- Carries a conveyor's two side rails on the pillars below. One beam sits over a single front pillar, one over two rear pillars.
- Datum: middle of the beam's underside, on a 2 mm sheet floor; x across, y along the lane, z up.
- Rails: inner faces at x = ±378, with M6 screws at y = ±35, z = 26.
- Front pillar, M8 from above: (0, 40) and (±17, -40).
- Rear pillars, M8 from above: (±161.1, -27), (±221.9, 27.7) and (±238.9, -1.7).
- Two cables, 8 and 6 mm, come up at (195.7, -7) at the rear.
- Free height: 45 mm above the sheet floor, under the lowest cable that crosses the beams.
- Load: up to 0.75 kN down on one end of the front beam.
- Dry, indoors. 200 a year in all.

The front position decides the section, because the beam reaches out 378 mm to each side of one pillar. From the outer screw, 0.75 kN x 0.36 m is 270 N m. A channel 130 mm wide and 42 mm high in 3 mm S235 takes this at about 95 MPa, well under 235 MPa.

It is open upward, so a key reaches the pillar screws. The rails' load enters through tabs 45 mm long that fold in from the upright flanges, the part of the section that resists bending. The base stops short of the rails to leave room for those bends. The tabs have holes for press-in M6 nuts, so the screws go in from outside alone.

Both positions use the same piece, with the holes of both and one 20 mm cable hole. A few spare holes in the base cost less than a second part.

The part in build123d (millimetres):

```python
"""Cross beam. One piece serves over the front pillar and over the two rear ones, so it has the holes of both. The rails hang on tabs that fold in from its upright flanges."""

import math
from build123d import *

PLATE_T, BEND_R = 3, 3
PILLAR_ANGLES = (30, 150, 270)  # the first one carries the cable
PILLAR_WINDOW_R = 226
PILLAR_HEAD = [(186, 0), (266, 17), (266, -17)]
LANE = 378
BEAMS, BEAM_W, BEAM_H, BEAM_TAB, BEAM_SCREW = (-226, 120), 130, 42, 45, (35, 26)
GROMMET_HOLE = 20
CLEAR = {3: 3.4, 4: 4.5, 5: 5.5, 6: 6.6, 8: 9}
CLINCH = {4: 5.4, 5: 6.4, 6: 8.7}
UP = (0, 0, 1)
SIDES = (1, -1)
HANGING = (Align.CENTER, Align.CENTER, Align.MAX)


def polar(r, angle, centre=(0, 0)):
    return centre[0] + r * math.cos(math.radians(angle)), centre[1] + r * math.sin(math.radians(angle))


def turned_by(points, angle):
    return [polar(math.hypot(x, y), math.degrees(math.atan2(y, x)) + angle) for x, y in points]


def level(z):
    return Plane.XY.offset(z)


def holes(plane, points, d, depth):
    """Holes that start on the plane and go in against its normal."""
    with Locations(plane), Locations(*points):
        Cylinder(d / 2, depth, align=HANGING, mode=Mode.SUBTRACT)


def folded(plane, points, t, radius):
    """The section of a bent sheet: points along its middle, its thickness and its inside radius."""
    points = [Vector(p) for p in points]
    ways = [(b - a).normalized() for a, b in zip(points, points[1:])]
    normals = [Vector(-w.Y, w.X) for w in ways]
    with BuildSketch(plane) as sketch:
        with BuildLine():
            for off in (t / 2, -t / 2):
                last = points[0] + normals[0] * off
                for k, corner in enumerate(points[1:-1]):
                    turn = math.atan2(ways[k].cross(ways[k + 1]).Z, ways[k].dot(ways[k + 1]))
                    back = (radius + t / 2) * math.tan(abs(turn) / 2)
                    start, end = corner - ways[k] * back + normals[k] * off, corner + ways[k + 1] * back + normals[k + 1] * off
                    Line(last, start)
                    TangentArc(start, end, tangent=ways[k])
                    last = end
                Line(last, points[-1] + normals[-1] * off)
            for end in (0, -1):
                Line(points[end] + normals[end] * t / 2, points[end] - normals[end] * t / 2)
        make_face()
    return sketch.sketch


def on_pillars(points):
    return [p for angle in PILLAR_ANGLES for p in turned_by(points, angle)]


RISER = polar(PILLAR_WINDOW_R, PILLAR_ANGLES[0])

nearest = lambda x, y: (x, y - min(BEAMS, key=lambda beam: abs(beam - y)))
mid, relief = PLATE_T / 2, PLATE_T + BEND_R + PLATE_T / 2
end, side, tip = LANE - mid, BEAM_W / 2 - mid, BEAM_W / 2 - BEAM_TAB
with BuildPart() as beam:
    extrude(folded(Plane.YZ, [(-side, BEAM_H), (-side, mid), (side, mid), (side, BEAM_H)], PLATE_T, BEND_R), amount=LANE - relief, both=True)
    for s in SIDES:
        flange = [(-end, s * tip), (-end, s * side), (end, s * side), (end, s * tip)]
        extrude(folded(level(relief), flange, PLATE_T, BEND_R), amount=BEAM_H - relief, dir=UP)
    holes(level(PLATE_T), [nearest(*p) for p in on_pillars(PILLAR_HEAD)], CLEAR[8], PLATE_T)
    holes(level(PLATE_T), [nearest(*RISER)], GROMMET_HOLE, PLATE_T)
    holes(Plane.YZ.offset(LANE), [(s * BEAM_SCREW[0], BEAM_SCREW[1]) for s in SIDES], CLINCH[6], 2 * LANE)

result = beam.part
```
